A small motor in a talking toy drives its gearbox by a round rubber belt, 1.5 mm thick, because the toy has to stay quiet. We need the pulley on the motor: 120,000 a year. The shaft is 2 mm across with a flat 0.4 mm deep, and stands 4.6 mm out of the motor's end boss. Measured from that boss, the belt runs at 2.4 mm and the gear case's floor is at 4.9 mm. The driven pulley has a pitch diameter of 19 mm, 24.5 mm away, and must turn 2.5 times slower. The motor runs at 8,000 rpm and gives up to 3.6 mN m before a clutch further on slips. The belt runs dry.

A ratio of 2.5 sets the pitch diameter at 19 / 2.5 = 7.6 mm. The belt then has to pull 3.6 / 3.8 = 0.95 N. A flat-bottomed groove would rely on belt tension alone, so the groove is a 40° V, which multiplies the grip by 1 / sin 20° = 2.9. Its floor lies 0.35 mm below the belt, so the belt always hangs on the flanks.

The pulley is 4.2 mm wide and 9.8 mm across, which leaves 0.3 mm to the motor's boss and 0.4 mm to the floor. The bore repeats the shaft's D shape, 0.05 mm tighter on the diameter, so it presses on and the flat carries the torque. At least 1.7 mm of material lies between bore and groove. It is moulded in acetal, which keeps its size and has enough give for the press fit, with a pin gate on the face, away from the groove.

The model, in CadQuery:

```python
"""Motor pulley. Z runs along the shaft, toward the motor: the face of its end boss is at z = -13.1, and the gear case's floor at z = -18."""

import math
import cadquery as cq

MOTOR_PITCH_D = 7.6
BELT = 1.5
BELT_Z = -15.5
PULLEY_WIDE = 4.2
VEE_ANGLE, VEE_DEEP = 40, 1.1  # the pulleys' groove, and how far it reaches each side of the pitch circle
MOTOR_SHAFT = 2
MOTOR_FLAT = 0.4


def vee_half(above):
    """Half the groove's width, so far above the pitch circle, on which the belt's middle lies."""
    slope = math.radians(VEE_ANGLE / 2)
    return BELT / 2 / math.cos(slope) + above * math.tan(slope)


def sheave(pitch_d):
    """A pulley's rim: the round belt wedges in a V, clear of its floor."""
    floor, lip, half = pitch_d / 2 - VEE_DEEP, pitch_d / 2 + VEE_DEEP, PULLEY_WIDE / 2
    side = [(0, half), (lip, half), (lip, vee_half(VEE_DEEP)), (floor, vee_half(-VEE_DEEP))]
    points = [(r, BELT_Z + z) for r, z in side] + [(r, BELT_Z - z) for r, z in side[::-1]]
    return cq.Workplane("XZ").polyline(points).close().revolve(360, (0, 0, 0), (0, 1, 0))


def flatted(d):
    """The section of the motor's shaft."""
    flat = d / 2 - MOTOR_FLAT
    half = math.sqrt((d / 2) ** 2 - flat**2)
    return (
        cq.Workplane("XY", origin=(0, 0, BELT_Z))
        .moveTo(flat, -half)
        .lineTo(flat, half)
        .threePointArc((-d / 2, 0), (flat, -half))
        .close()
    )


def make_motor_pulley():
    bore = flatted(MOTOR_SHAFT - 0.05).extrude(PULLEY_WIDE, both=True)
    return sheave(MOTOR_PITCH_D).cut(bore)


result = make_motor_pulley()
```
